In a small plug valve, a wave spring presses a soft conical plug onto its seat. This part closes the valve's front and backs that spring. Depths are measured inward from the valve's front face.

- Valve thread: M12 × 0.75, 4.4 mm deep, in plastic.
- Spring: 9.5 mm outside, 6.5 inside, 6.5 free length. Fitted, it is 4 mm long and gives 52 N. Its far end rests on the plug, 5.6 mm deep.
- The spring must stay centred.
- As the plug wears, the part must screw in by up to 0.8 mm, with a hand key from the front.
- A flat plate lies on the valve's face, so nothing may stand proud.
- Traces of acid and bleach are possible.
- 1,200 a year.

The fitted spring must end 1.6 mm below the valve's face. A floor 1.5 mm thick, set 0.1 mm under flush, puts it there. The flat plate in front then also keeps the gland from backing out.

A rim 2 mm long reaches inward around the spring. Its 9.7 mm cup centres the spring with 0.1 mm a side, and brings the thread to 3.5 mm in length. The valve's thread is 4.4 mm deep, so 0.8 mm remains for taking up wear.

PPSU resists the media and is kind to a plastic thread. The load is small: 52 N spread round a 12 mm thread.

Thread and cup are turned together on the bar. A 4 mm hexagon is then broached right through the floor, which gives the key its full 1.5 mm of depth. The inner end of the thread has a 0.5 mm chamfer to start it.

CAD program (FreeCAD, mm):

```python
"""Valve gland. Its cup centres and loads the plug's spring; the flat plate in front keeps it from backing out.
z = 0 is the cup's floor, 1.6 below the valve's face, and Z points out toward that face."""

import math

import FreeCAD as App
import Part
from FreeCAD import Vector

SPRING_D = 9.5
GLAND_D, GLAND_L, GLAND_CUP_D, GLAND_CUP, GLAND_KEY = 12, 1.5, SPRING_D + 0.2, 2, 4  # M12 x 0.75, just under flush; it can be screwed in after a worn plug


def drilled(d, depth):
    return Part.makeCylinder(d / 2, depth, Vector(0, 0, -depth))


def half_section(corners):
    """The face of a turned piece, from its (radius, z) corners."""
    points = [Vector(r, 0, z) for r, z in corners]
    return Part.Face(Part.makePolygon(points + points[:1]))


def gland_profile():
    rim = GLAND_D / 2
    return [(rim - 0.5, -GLAND_CUP), (rim, 0.5 - GLAND_CUP), (rim, GLAND_L)]


def hex_socket(flats, z, depth):
    radius = flats / 2 / math.cos(math.pi / 6)
    angles = [i * math.pi / 3 for i in range(6)]
    points = [Vector(radius * math.cos(a), radius * math.sin(a), z) for a in angles]
    return Part.Face(Part.makePolygon(points + points[:1])).extrude(Vector(0, 0, -depth))


section = half_section([(0, -GLAND_CUP), *gland_profile(), (0, GLAND_L)])
gland = section.revolve(Vector(0, 0, 0), Vector(0, 0, 1), 360)
gland = gland.cut(drilled(GLAND_CUP_D, GLAND_CUP))
gland = gland.cut(hex_socket(GLAND_KEY, GLAND_L, GLAND_L))

result = gland.removeSplitter()
Part.show(result)
```
